This part carries the 400 W servo that drives a robot's base axis through a toothed belt. The motor hangs under three cast aluminium posts with its shaft up.

Datum: the posts' lower faces and the motor's axis in mid-position, x pointing away from the driven pulley.
- Posts: 14 mm across, threaded M4, at (−19, 37), (−19, −37) and (9, −37).
- Motor: 60 mm frame, spigot 50 × 2.5, four clearance holes for M4 on a 70 mm circle on the diagonals, flange 6 mm thick, shaft 20 mm long, mass 1.5 kg.
- The pulley takes up 0.3 to 11.7 mm above the post faces, and the belt's lower edge runs at 1.5 mm.

The belt is tightened by moving the motor 1.5 mm either way along x. It pulls with up to 240 N. The cables that run on up the arm pass below the plate near (−5, −38) and must be tied there. It is dry inside. Yearly need: 800.

A flat plate between motor and posts does the whole job, so it is laser cut from 4 mm S235, tapped and zinc plated. Steel gives the M4 motor screws a stronger thread in 4 mm than aluminium would. At that thickness the shaft still ends 16 mm above the post faces, past the pulley.

The plate lies under the posts, so its top stays 1.5 mm below the belt. Three slots, 4.5 mm wide with 3 mm of travel along x, let the belt be tightened. Three M4 screws at about 4 kN each hold 3 × 4,000 × 0.15 = 1,800 N by friction, against 240 N of belt pull.

The spigot hole is 50.2 mm. A close fit isn't needed, since the belt's tension sets the motor's place. The outline wraps the four motor screws and the three posts, with 8 mm radius round each slot's middle. A 5 mm hole at (−5, −38) takes the cable tie.

The part in build123d (millimetres):

```python
"""J1 motor plate. Its underside, on the motor, is z = 0; the posts' lower faces are at z = 4."""

import math
from collections import namedtuple
from build123d import *

PITCH = {3: 0.5, 4: 0.7, 5: 0.8, 6: 1, 10: 1, 12: 1}
CLEAR = {3: 3.4, 4: 4.5, 5: 5.5, 10: 11}
ARM_PLUG = (8.4, 19.8, 12)
Motor = namedtuple("Motor", "watts torque frame corner flange pilot pcd screw shaft stub rotor stator brake length plug")
MOTOR_400 = Motor(400, 1.27, 60, 78, 6, 50, 70, 4, 14, 20, 34, 52, 86, 114, ARM_PLUG)
BELT_SLIDE = 3  # travel of a motor plate; only the motor's pulley has flanges, so a belt slides onto the other from the side
MOTOR_PLATE_T = 4
J1_POSTS, POST_D = [(-19, 37), (-19, -37), (9, -37)], 14  # carry the motor plate
TIE_HOLE = (5, -5, -38)
DOWN = (Align.CENTER, Align.CENTER, Align.MAX)


def polar(r, angle):
    return r * math.cos(math.radians(angle)), r * math.sin(math.radians(angle))


def ring(pcd, count, start=None):
    """A bolt circle; the holes straddle the x axis unless the first one's angle is given."""
    return [polar(pcd / 2, (180 / count if start is None else start) + k * 360 / count) for k in range(count)]


def above(z, x=0, y=0):
    return Plane((x, y, z), x_dir=(1, 0, 0), z_dir=(0, 0, 1))


def disc(d, x=0, y=0):
    """Outlines are circles (x, y, r), anticlockwise, with a band drawn round them; one with a negative r presses the band in."""
    return ((x, y, d / 2),)


def slots(m, points, angle=0, wide=None):
    """Short slots, in which a belt is tightened."""
    (u, v), r = polar(BELT_SLIDE / 2, angle), (wide or CLEAR[m]) / 2
    return [((x - u, y - v, r), (x + u, y + v, r)) for x, y in points]


def corners(outline):
    """Each circle of an outline, with the angles at which the band meets and leaves it."""
    leaves = [math.degrees(math.atan2(y1 - y0, x1 - x0) - math.acos((r0 - r1) / math.hypot(x1 - x0, y1 - y0)))
              for (x0, y0, r0), (x1, y1, r1) in zip(outline, outline[1:] + outline[:1])]
    return [(circle, leaves[k - 1], leaves[k - 1] + (leaves[k] - leaves[k - 1]) % math.copysign(360, circle[2])) for k, circle in enumerate(outline)]


def sketch(outline):
    with BuildSketch() as shape:
        if len(outline) == 1:
            with Locations(outline[0][:2]):
                Circle(outline[0][2])
        else:
            with BuildLine():
                arcs = [CenterArc((x, y), abs(r), a + 180 * (r < 0), b - a) for (x, y, r), a, b in corners(outline)]
                for arc, following in zip(arcs, arcs[1:] + arcs[:1]):
                    Line(arc @ 1, following @ 0)
            make_face()
    return shape.sketch


Cut = namedtuple("Cut", "kind name plane sizes")
CUTS = []


def note(kind, name, plane, **sizes):
    CUTS.append(Cut(kind, name, plane, sizes))


def tapped(name, plane, points, m, depth, through=False, core=None):
    pitch = PITCH[m]
    core = core or (depth if through else depth + 3 * pitch)
    with BuildPart() as hole:
        Cylinder(m / 2, depth, align=DOWN)
        Cylinder((m - pitch) / 2, core, align=DOWN)
    with Locations(plane), Locations(*points):
        add(hole.part, mode=Mode.SUBTRACT)
    note("tap", name, plane, points=points, d=m, depth=depth, core=core, pitch=pitch, through=through)


def sheet(outline, t, windows=(), holes=()):
    """A flat blank on z = 0 with windows (outlines) and holes (diameter, points)."""
    openings = [*(disc(d, *point) for d, points in holes for point in points), *windows]
    with BuildSketch() as blank:
        add(sketch(outline))
        for opening in openings:
            add(sketch(opening), mode=Mode.SUBTRACT)
    extrude(blank.sketch, amount=t)
    note("blank", "blank", above(t), outline=outline, t=t, openings=openings)


def motor_bolts(motor):
    return ring(motor.pcd, 4)


def motor_plate(outline, t, motor, openings):
    with BuildPart() as plate:
        sheet(outline, t, [*openings, disc(motor.pilot + 0.2)])
        tapped("motor screws", above(t), motor_bolts(motor), motor.screw, t, through=True)
    return plate.part


lugs = [(x, y, POST_D / 2 + 1) for x, y in J1_POSTS]
nose = [(x, y, 5) for x, y in motor_bolts(MOTOR_400)]

result = motor_plate((nose[3], nose[0], lugs[0], nose[1], nose[2], *lugs[1:]), MOTOR_PLATE_T, MOTOR_400, [*slots(4, J1_POSTS), disc(*TIE_HOLE)])
```
